Each leg of a movable robot stand is a 175 mm square tube with 5 mm walls, and near its tip it needs threads for a levelling foot and a castor. Measured from the robot's centre, the tube ends at 1,295 mm, the M20 foot stands at 1,250 and the castor's axis at 1,105, all on the leg's middle line. The castor has a 5 mm top plate with M8 holes 60 mm apart along the leg and 80 across, and comes with bolts 25 mm long. Foot and bolts enter from below through clearance holes in the tube. One foot may carry half of the loaded robot, 3.9 kN. We need 200 a year for dry indoor use.

A 5 mm tube wall holds only two turns of an M20 thread, so the threads need a thicker piece behind it. One plate serves both foot and castor, which saves a second piece to place inside the tube. It is laser-cut from 15 mm S235, which welds readily to the leg.

At 15 mm the foot gets six turns of thread and each M8 bolt twelve. Castor plate, tube wall and pad add up to 25 mm, so the bolts end flush.

The pad is 222 mm long. It runs from 17 mm behind the castor's inner holes to 30 mm past the foot, and stops 15 mm short of the tube's end to leave room for a weld. Its width of 110 mm leaves 15 mm outside the M8 centres and 27.5 mm to each tube wall for the torch. Drilling and tapping through the leg's own holes after welding makes the threads line up.

CAD program (build123d, mm):

```python
"""Tip pad. Takes the outer foot and the castor's screws; its origin is the castor's axis."""

from build123d import *

def corners(x, y, centre=(0, 0)):
    return [(centre[0] + i * x, centre[1] + j * y) for i, j in ((1, 1), (-1, 1), (-1, -1), (1, -1))]


PAD_T = 15
OUTER_FOOT = 1250
CASTOR_AT = 1105
CASTOR_HOLES = corners(30, 40)
TIP_PAD = (1058, 1280, 110)  # from, to, width; inside the tube
UP = (Align.CENTER, Align.CENTER, Align.MIN)


def disc(d, z0, z1, at=((0, 0),), mode=Mode.ADD, plane=Plane.XY):
    with Locations(*[plane.location * Pos(x, y, min(z0, z1)) for x, y in at]):
        Cylinder(d / 2, abs(z1 - z0), align=UP, mode=mode)


def bore(d, z0, z1, at=((0, 0),), plane=Plane.XY):
    disc(d, z0, z1, at, Mode.SUBTRACT, plane)


def rounded(points, radius):
    turn = sum(a[0] * b[1] - a[1] * b[0] for a, b in zip(points, points[1:] + points[:1]))
    with BuildSketch() as shape:
        Polygon(*(points if turn > 0 else points[::-1]), align=None)
        fillet(shape.vertices(), radius)
    return shape.sketch


with BuildPart() as pad:
    extrude(rounded(corners((TIP_PAD[1] - TIP_PAD[0]) / 2, TIP_PAD[2] / 2, ((TIP_PAD[0] + TIP_PAD[1]) / 2 - CASTOR_AT, 0)), 8), PAD_T)
    bore(20, 0, PAD_T, [(OUTER_FOOT - CASTOR_AT, 0)])
    bore(8, 0, PAD_T, CASTOR_HOLES)

result = pad.part
```
